- Front cover of a mill's speed control. It encloses a dial and its worm drive and supports both shafts.
- Datum: the dial's axis on the flat front of the belt housing behind; x forward, y right, z up, mm.
- Fixing: four M5 holes, 12 deep, in the belt housing's front at y ±50, z -12 and 48.
- Dial shaft: its 9.94 journal ends at x 37. The dial is 88 across, from x 24 to 27; its marks lie at radius 30 to 38 and must be readable from the front.
- Worm wheel on that shaft: 48 across, 8 wide, centred at x 12.
- Worm: along y at x 12, z -30.5. Thread 18.5 across and 24 long, centred; journals 18.94 on the right, with a groove 6.2 wide and 14 across at y 54, and 9.94 on the left, ending at y -48. A handwheel sits on it from y 67.
- Loads: 175 N along the worm, 160 N on the dial's journal.
- Chips and hands outside.
- 2,500 a year.

The cover needs thin walls, three bearings and a shape that looks tidy at the front of the machine. At 2,500 a year a gravity die in A356 suits that. The die parts through the worm's axis, so the worm's boss draws both ways.

The box is 34 mm deep with a 6 mm front. A 10 mm hole through the front carries the dial's journal, and a 90 mm round pocket behind it clears the dial. Two windows, 14 x 26 mm, sit 32 mm to either side, over the marks.

The worm goes in from the right through a 19 mm bore, which passes its 18.5 mm thread and then carries the large journal. A 10 mm bore beyond it takes the small one. The boss ends at y 66, 1 mm short of the handwheel. An M6 hole from the front takes a set screw whose tip runs in the worm's groove and holds it endways.

Four M5 screws fix the cover, with their heads sunk 8 mm.

CAD program (CadQuery, mm):

```python
"""Dial housing. The brief's datum lies at x 131, y 0, z 290 here; the axes point the same way."""

import cadquery as cq

BOTH = (-1, 1)


def corners(u, v, about=(0, 0)):
    return [(about[0] + i * u, about[1] + j * v) for i in BOTH for j in BOTH]


DIE_DRAFT = 0.035
DIE_STOCK = 1.5
DIAL_BOX_X, DIAL_BOX_HALF, DIAL_BOX_Z, DIAL_BOX_SCREWS = (131, 165), 62, (232, 350), corners(50, 30, (0, 308))
SPEED_MODULE = 1.25
SPEED_TEETH = 36
SPEED_WORM_D = 16
SPEED_X = 143
SPEED_DIAL_Z = 290
SPEED_WORM_Z = SPEED_DIAL_Z - (SPEED_MODULE * SPEED_TEETH + SPEED_WORM_D) / 2


def drafted(half, levels, low_r, high_r, parting, *ends, slope=DIE_DRAFT):
    """Lofts a rounded rectangle along X from the parting to each end, narrowing by the draft."""
    bottom, top = levels
    sections = []
    for x in sorted((parting, *ends)):
        by = abs(x - parting) * slope
        sections.append(
            cq.Sketch()
            .rect(2 * (half - by), top - bottom - 2 * by)
            .vertices("<Y")
            .fillet(low_r - by)
            .reset()
            .vertices(">Y")
            .fillet(high_r - by)
            .reset()
            .moved(cq.Location(cq.Vector(0, 0, x)))
        )
    return cq.Workplane("YZ", origin=(0, 0, (bottom + top) / 2)).placeSketch(*sections).loft(ruled=True)


SPEED_MOUTH = (SPEED_X, DIAL_BOX_HALF + 4, SPEED_WORM_Z)
SPEED_BORE_L = DIAL_BOX_HALF + 43  # the worm's bore ends in the far wall, where it leaves a flat for the drill of the small journal


def dial_housing_form():
    """As cast, parted through the worm's axis."""
    (back, face), (low, high) = DIAL_BOX_X, DIAL_BOX_Z
    form = drafted(DIAL_BOX_HALF, (low, high), 34, 6, SPEED_X, back - DIE_STOCK, face)
    form = form.faces(">X").edges().fillet(3)
    form = form.union(cq.Workplane("XZ", origin=SPEED_MOUTH).circle(12).extrude(46))
    form = form.union(drafted(42, (high - 30, high - 8), 2, 2, face, face + 1, slope=0.3))  # caution plate

    depth = face - back
    dial_recess = (
        cq.Workplane("XY", origin=(face - 6, 0, SPEED_DIAL_Z))
        .polyline([(0, 0), (0, 45), (-depth, 45 + depth * DIE_DRAFT), (-depth, 0)])
        .close()
        .revolve(360, (0, 0), (1, 0))
    )
    form = form.cut(dial_recess)
    for half, levels in ((42, (SPEED_DIAL_Z, high - 8)), (DIAL_BOX_HALF - 7, (SPEED_DIAL_Z - 4, high - 20))):
        form = form.cut(drafted(half, levels, 5, 5, back - DIE_STOCK, face - 6))

    floor_edges = cq.selectors.BoxSelector((face - 6.1, -100, low), (face - 5.9, 100, high))
    return form.edges(floor_edges).fillet(1.6)


back, face = DIAL_BOX_X
dial_back = cq.Workplane("YZ", origin=(back, 0, SPEED_DIAL_Z))
worm_mouth = cq.Workplane("XZ", origin=SPEED_MOUTH)
window = cq.Sketch().rect(14, 26).vertices().fillet(4).reset()

result = (
    dial_housing_form()
    .cut(dial_back.rect(200, 200).extrude(-10))
    .cut(dial_back.pushPoints([(s * 32, 6) for s in BOTH]).placeSketch(window).extrude(face - back))
    .cut(dial_back.circle(10 / 2).extrude(face - back))
    .cut(worm_mouth.circle(19 / 2).extrude(SPEED_BORE_L))
    .cut(worm_mouth.circle(10 / 2).extrude(DIAL_BOX_HALF + 56))
    .cut(cq.Workplane("YZ", origin=(SPEED_X, DIAL_BOX_HALF - 8, SPEED_WORM_Z)).circle(6 / 2).extrude(24))
    .copyWorkplane(cq.Workplane("YZ", origin=(face, 0, 0)))
    .pushPoints(DIAL_BOX_SCREWS)
    .cboreHole(5.5, 9.5, 8)
)
```
